At the shoulder and at the elbow of a robot arm, the reducer carries one cheek of the upper arm. This piece carries the other, on a ball bearing, and the arm's harness passes through it. Two per robot, so 2,000 a year.

z = 0 is the cheek's outer face, positive outwards.
- Cheek: 5.5 mm thick, hole 56 mm, machined face 78 mm across, six M4 threads on a 67 mm circle.
- Bearing: 50 × 65 × 7, from z −15.5 to −8.5, already seated in the inner link. The reducer opposite holds the joint endwise.

The inner link and the reducer fix the axis; the cheek's hole is not accurate enough to do so.

Worst load is at the shoulder: 23.5 kg of arm and payload at 2 g, about 460 N across the axis. The harness twists through up to 260° in the opening, so edges matter.

Two things could centre this housing, the bearing and the cheek, and only the bearing is true. So the spigot is 55.6 mm in the 56 mm hole, 0.2 mm clear all round. The housing finds its place on the bearing first, and six M4 screws through a 76 mm flange, 4 mm thick, then lock it.

The 50 mm seat runs from z −15.5 to −8.2. Its shoulder stays 0.3 mm off the bearing, so it doesn't fight the reducer endwise.

The bore is 42 mm for the harness, with a 4 mm chamfer outside and 2 mm inside. That leaves a 4 mm wall under the bearing. Bending there is 460 × 12 / 6,160 = 0.9 MPa, so strength would allow aluminium. I take C45 because it expands like the bearing ring; aluminium would grow about 0.016 mm more over 30 °C and change the fit. It is turned from hollow bar, with seat and spigot in one set-up; the seat is then ground and the piece blackened.

CAD program (FreeCAD, mm):

```python
"""Support housing."""

import math
import FreeCAD as App
import Part
from FreeCAD import Vector


def ring(pcd, count, start=0, centre=(0, 0)):
    turns = [math.radians(start + 360 * k / count) for k in range(count)]
    return [(centre[0] + pcd / 2 * math.cos(a), centre[1] + pcd / 2 * math.sin(a)) for a in turns]


SUPPORT_SCREWS = ring(67, 6)
SUPPORT = [(21, -15.5, 2), (25, -15.5, 0.5), (25, -8.2), (27, -8.2), (27, -6), (27.8, -6, 0.5), (27.8, 0), (38, 0), (38, 4, 0.5), (21, 4, 4)]  # 0.2 clear all round in the cheek, so that its bearing centres it before it is screwed down
SUPPORT_HOLES = [Part.makeCylinder(4.5 / 2, 4, Vector(x, y, 0)) for x, y in SUPPORT_SCREWS]


def spun(points):
    """A half section (r, z) revolved about z."""
    face = Part.Face(Part.makePolygon(points + points[:1]))
    return face.revolve(Vector(0, 0, 0), Vector(0, 0, 1), 360)


def chamfered(profile):
    """A turned half section; a corner (r, z, c) is chamfered."""
    points, out = [Vector(p[0], 0, p[1]) for p in profile], []
    for k, (corner, p) in enumerate(zip(profile, points)):
        if len(corner) > 2:
            out += [p + (q - p).normalize() * corner[2] for q in (points[k - 1], points[(k + 1) % len(points)])]
        else:
            out.append(p)
    return out


result = spun(chamfered(SUPPORT)).cut(SUPPORT_HOLES)
Part.show(result)
```
